- Carries one drive wheel of a robot vacuum and joins it to the last gear; 100,000 a year.
- Positions along the axis, from the gearbox's motor face, outward positive.
- Two sintered bushes with a 4 mm bore, at −11 to −7 and 2 to 6.
- Plastic wheel hub: its boss spans −20.1 to −11.2, and the tyre's middle is at −9.75. The tyre is 65 mm in diameter.
- Plastic gear, 4.4 wide, from 10.2 to 14.6. The gearbox's cover begins at 15.
- Hub and gear will be bored to suit.
- The axle goes in from the outer side through both bushes; gear and hub follow.
- It must not wander more than 0.5 mm endways.
- Load: 13 N at the tyre, perhaps ten times that on a knock, and 0.38 N m.

Steps on a short steel pin can be turned or headed. At 100,000 a year heading wins: a piece takes a fraction of a second and makes no chips.

The bushes set the 3.95 mm running diameter. The hub's end is drawn down to 3.6, so that its knurl passes both bushes without scratching them. Knurls at both ends carry the torque into the plastic. At 3.6 mm, 0.38 N m makes 16T/πd³ = 41 MPa of shear, which is little for steel. Bending under the upright load is small too, as the tyre's middle lies almost over the inner bush. A hard sideways knock at the tread bends it far more: 130 N at a radius of 32.5 mm is 4.2 N m, and 32M/πd³ is then about 920 MPa at the 3.6 mm end. That is roughly twice what a low-carbon heading steel such as C10C bears, so in such steel the axle would stay bent. It is therefore headed from an alloy grade, 42CrMo4, and hardened and tempered after knurling to a yield point of at least 1100 MPa, about a fifth above that stress. The running diameter is ground afterwards, as hardening can warp it. Hydrogen from a plating bath can crack steel this hard, so the axle is baked at about 200 °C straight after its nickel plating. The knock still has to be tested, with the hub on.

A 5.2 mm collar from 6.15 to 10.2 does two jobs. The gear is pressed against it, and it stops the axle from moving inward at the outer bush. The hub's boss stops it the other way, so the end play is 0.35 mm. Both ends are chamfered to start the presses.

CAD program (OpenSCAD, mm):

```openscad
// Axle.

$fn = 96;

OUTPUT_W = 4.4;
OUTPUT_AT = 10.2;
END_PLAY = 0.2;
TYRE_W = 17.5;
TRACK = 186.5;
HUB_WEB = 1.6;
ARM_Y = 103;
TYRE_AT = TRACK / 2 - TYRE_W / 2 - ARM_Y;  // along the axle, from the motor's face
HUB_AT = TYRE_AT - HUB_WEB;
BUSH_BORE = 4;
BUSH_L = 4;
BUSHES_AT = [-11, 2];
// the hub's end is thinner, so that its knurl passes the bushes
AXLE_D = BUSH_BORE - 0.05;
AXLE_END_D = 3.6;
COLLAR_D = 5.2;

module axle_profile() {
    r = AXLE_D / 2;
    shoulder = BUSHES_AT[1] + BUSH_L + 0.15;
    end = OUTPUT_AT + OUTPUT_W;
    thin = AXLE_END_D / 2;
    step = BUSHES_AT[0] - END_PLAY;

    polygon([
        [0, HUB_AT],
        [thin - 0.3, HUB_AT],
        [thin, HUB_AT + 0.5],
        [thin, step],
        [r, step + 0.4],
        [r, shoulder],
        [COLLAR_D / 2, shoulder],
        [COLLAR_D / 2, OUTPUT_AT],
        [r, OUTPUT_AT],
        [r, end - 0.5],
        [r - 0.3, end],
        [0, end]
    ]);
}

// 42CrMo4, hardened and tempered to yield at 1100 MPa or more; both ends are knurled, for the hub and the gear
module axle() {
    rotate_extrude() axle_profile();
}

axle();
```
